We need a cover for the small front bay of a sewer crawler, lifted off whenever the board below is serviced. There is no room for screws in the deck around it.

Datum: the bay's centre on the deck plane, x to the rear. The bay is 41 long in x and 45 wide, with 6.5 corners; the deck is 57 wide. The bay's wall has a 0.5 chamfer at the mouth and is unbroken to 6.5 below the deck, where a wire way opens through its rear side. In front, the nose piece has its face at x −25.5 and a lip, 45 wide, over the deck to x −23.7, with its underside at 2.5. Behind, the main lid begins at x 23.5; under its edge is a slot 2.5 high, open to x 25.3. The hood goes on first, then the nose from the front and the lid from above. Their roofs stand 6 and 7 above the deck.

Wires may rise to deck level over the middle 30 × 34. Air at 1 bar inside, sewage outside; extra weight helps traction. Yearly need: 200.

With no screws, the two neighbours have to hold it. A tongue at each end, 2.4 mm high and 1.8 mm long, lies under the nose's lip and the lid's edge. The fill pushes up with 41 × 45 × 0.1 = 185 N, about 92 N a tongue, which over 45 mm of width is 1 MPa in shear. Nothing else holds the hood: if the nose comes off with the fill still in, the 185 N throw it up at the fitter. The air must be let out at the crawler's fill valve before the nose or the lid is loosened, and the service instructions have to say so. A fitter may not have them at hand, so VENT FIRST is engraved in the roof, between the two pieces that he would loosen, in letters 8.8 mm high and 0.4 mm deep, cut before plating. The letters only warn: they don't hold the hood.

I mill it from brass for the weight and chrome plate it. The roof stays solid, 6.5 mm thick, with its sides sloped at 29° on an angle plate.

Sealing is by a 1.5 mm O-ring round a 6 mm deep spigot, so it does not matter that the tongues have 0.1 mm of play. The spigot is hollowed over 34 × 38 mm for the wires, which leaves a 3.5 mm wall, 2.3 mm behind the groove. An O-ring holds a cover fast, so each tongue has a 10 mm wide notch underneath for a screwdriver.

The model, in build123d:

```python
"""Hood. x runs to the rear, z up; the brief's datum, the bay's centre on the deck, lies at x -87.5, y 0, z 97."""

from build123d import *

SIDES = (-1, 1)
RUN = 0.04
SLIP = 0.1
SEAM = 0.2
GLAND = {1: (1.3, 0.75), 1.5: (2, 1.15), 2: (2.7, 1.5)}  # O-ring cord: width and depth of its groove
Z = Vector(0, 0, 1)
BODY_END = 113
DECK = 97
DECK_HALF = 28.5
BAY_HALF = 22.5
BAY_R = 6.5
SPIGOT_L = 6
FRONT_BAY = (-108, -67)
PRY_W = 10
PRY_H = 1.2
PRY_R = 1.6
PRY_L = 2.5
LID_X = (-64, 59.5)
LID_EDGE = 97.5
ROOM_HALF = 19
TONGUE_L, TONGUE_TOP = 1.8, 99.5
HOOD_TOP = 103.5
HOOD_SLOPE = 29
WARNING = ("VENT", "FIRST")  # the fill throws the hood up if a neighbour comes off before the air is let out
LETTERS = {"V": "18 38", "E": "13 17 46 79", "N": "17 19 39", "T": "13 28", "F": "13 17 46", "I": "28", "R": "13 17 36 46 59", "S": "13 14 46 69 79"}  # strokes between points that lie like a telephone's keys
LETTER_W, LETTER_H, LETTER_PITCH, LINE_PITCH = 4.4, 8, 7.5, 13
STROKE_W, STROKE_DEPTH = 0.8, 0.4
HOOD = [Plane((0, s * DECK_HALF, LID_EDGE), z_dir=Z.rotate(Axis.X, -s * HOOD_SLOPE)) for s in SIDES]


def level(z):
    return Plane.XY.offset(z)


def pad(start, end, half, corner, plane=Plane.XY):
    with BuildSketch(plane) as sketch:
        with Locations(((start + end) / 2, 0)):
            RectangleRounded(end - start, 2 * half, corner) if corner else Rectangle(end - start, 2 * half)
    return sketch.sketch


def cut(sketch, way):
    extrude(sketch, way.length, dir=way.normalized(), mode=Mode.SUBTRACT)


def grow(sketch, way):
    extrude(sketch, way.length, dir=way.normalized())


def bay(span, inset, z):
    return pad(span[0] + inset, span[1] - inset, BAY_HALF - inset, BAY_R - inset, level(z))


def spigot(span):
    """The plug under a cover, with the groove of its O-ring."""
    width, depth = GLAND[1.5]
    collar = (SPIGOT_L - width) / 2
    grow(bay(span, depth, DECK), -Z * SPIGOT_L)
    for top in (DECK, DECK - collar - width):
        grow(bay(span, RUN, top), -Z * collar)


def trim(planes):
    for plane in planes:
        split(bisect_by=plane, keep=Keep.BOTTOM)


def engrave(lines, x, z):
    """Lines of letters in a face at z, centred at x and read from the left side."""
    for row, line in enumerate(lines):
        for place, letter in enumerate(line):
            middle = Vector(x + (place - (len(line) - 1) / 2) * LETTER_PITCH, ((len(lines) - 1) / 2 - row) * LINE_PITCH, z)
            for stroke in LETTERS[letter].split():
                start, end = (middle + Vector(((int(key) - 1) % 3 - 1) * LETTER_W / 2, (1 - (int(key) - 1) // 3) * LETTER_H / 2, 0) for key in stroke)
                cut(pad(-STROKE_W / 2, (end - start).length + STROKE_W / 2, STROKE_W / 2, 0, Plane(start, x_dir=end - start, z_dir=Z)), -Z * STROKE_DEPTH)


ends = (TONGUE_L + SEAM - BODY_END, LID_X[0] - SEAM)
top = HOOD_TOP
slopes = HOOD
span = FRONT_BAY

with BuildPart() as piece:
    grow(pad(*ends, DECK_HALF, 0, level(DECK)), Z * (top - DECK))
    grow(pad(ends[0] - TONGUE_L, ends[1] + TONGUE_L, DECK_HALF, 0, level(DECK)), Z * (TONGUE_TOP - SLIP - DECK))
    trim(slopes)
    spigot(span)
    cut(pad(span[0] + BAY_HALF - ROOM_HALF, span[1] - BAY_HALF + ROOM_HALF, ROOM_HALF, BAY_R, level(DECK)), -Z * SPIGOT_L)
    for tip in (ends[0] - TONGUE_L, ends[1] + TONGUE_L):
        cut(pad(tip - PRY_L, tip + PRY_L, PRY_W / 2, PRY_R, level(DECK)), Z * PRY_H)
    engrave(WARNING, sum(ends) / 2, top)

result = piece.part
```
